In a battery bay for AA cells, this piece joins two neighbouring cells in series at one end of the bay.

Datum: x from midway between the two cells, z from the inner face of the battery lid; mm.

- Cell axes at x ±7.3, z 7.3. One cell touches with its 5.1 wide plus pip. The other's base presses through a 5.5 wide coil spring soldered to this piece.
- Each cell pushes with about 7 N; current up to 1.9 A.
- A flat plastic wall stands behind the piece.
- The bay's roof runs from z 14.8 to 16.2. It has two slots along that wall, x 11.4 to 13.5 on each side, 1.0 deep. Above the roof 3 mm is free.
- It goes in from below, by hand, without tools or extra fasteners, and must stay when the cells are changed.
- 400,000 a year.

A flat strip is enough, because the wall behind takes the cells' push and the separate coil spring supplies the travel. It is stamped in one outline from 0.3 mm spring steel and nickel plated for a clean contact.

The middle plate reaches x ±11.1 and z 11.5, which covers the pip on one side and the whole spring on the other.

Two legs hold it. Each is cut free of the plate by a 0.8 mm gap down to z 3.5, so it can bend inward. It passes the roof slot and catches above it with a 0.4 mm barb, while a shoulder below the roof stops it going further. The barb's underside is at z 16.35, so barb and shoulder are 1.55 mm apart, 0.15 mm more than the roof's thickness. At exactly 1.4 mm, a roof only slightly thicker would keep the barb in its slot, where it can't catch. The strip can sink by that play, and still clears the lid by 0.15 mm.

Bending a leg 2 mm wide by 0.4 mm over 12.85 mm, from the gap's foot to the barb, gives 3 x 200,000 x 0.4 x 1 / 12.85² = about 1,450 N/mm². Soft strip would stay bent, so the steel must be hardened. The snap needs testing, though it happens only once.

The part in CadQuery (millimetres):

```python
"""Cell bridge. The battery lid's inner face is at z 5 here, so every z is 5 mm more than in the brief."""

import cadquery as cq

CELL_PITCH = 14.6
BAY_TOP = 19.8
BAY_WALL = 1.4
CONTACT_T = 0.3
CONTACT_Z = (5.3, 8.5, 22.7)
CONTACT_LEG = 1.6
CONTACT_W = 12.4
BARB = 0.4
BARB_PLAY = 0.15  # between the barb and the roof, so that it also catches over a slightly thick one
PLATE_W = 7.6
PLATE_TOP = 16.5
ROOT_R = 0.392  # leaves a sliver of flat between the two rounds of the slot's root


def contact(cells):
    """A rigid plate behind the cells, between two barbed legs that snap into the bay's roof.

    Its back lies on y = 0, against the bay's wall. It takes a cell's plus pip, or carries the spring for a cell's base.
    """
    (low, root, top), more, catch = CONTACT_Z, (cells - 1) * CELL_PITCH / 2, BAY_TOP + BAY_WALL + BARB_PLAY
    half, plate = CONTACT_W / 2 + more, PLATE_W / 2 + more
    inner = half - CONTACT_LEG
    leg = [
        (half + BARB, low),
        (half + BARB, BAY_TOP),
        (half, BAY_TOP),
        (half, catch),
        (half + BARB, catch),
        (half - 0.1, top),
        (inner, top),
    ]
    points = [(0, low), *leg, (inner, root), (plate, root), (plate, PLATE_TOP), (0, PLATE_TOP)]

    return (
        cq.Workplane("XZ")
        .polyline(points)
        .close()
        .extrude(-CONTACT_T)
        # foot of the leg
        .edges("|Y")
        .edges(cq.selectors.NearestToPointSelector((half + BARB, CONTACT_T / 2, low)))
        .fillet(0.5)
        # root of the slot between leg and plate
        .edges("|Y")
        .edges(cq.selectors.BoxSelector((plate - 0.1, -1, root - 0.1), (inner + 0.1, 1, root + 0.1)))
        .fillet(ROOT_R)
        # top corner of the plate
        .edges("|Y")
        .edges(cq.selectors.NearestToPointSelector((plate, CONTACT_T / 2, PLATE_TOP)))
        .fillet(1)
        .mirror("YZ", union=True)
    )


result = contact(2)
```
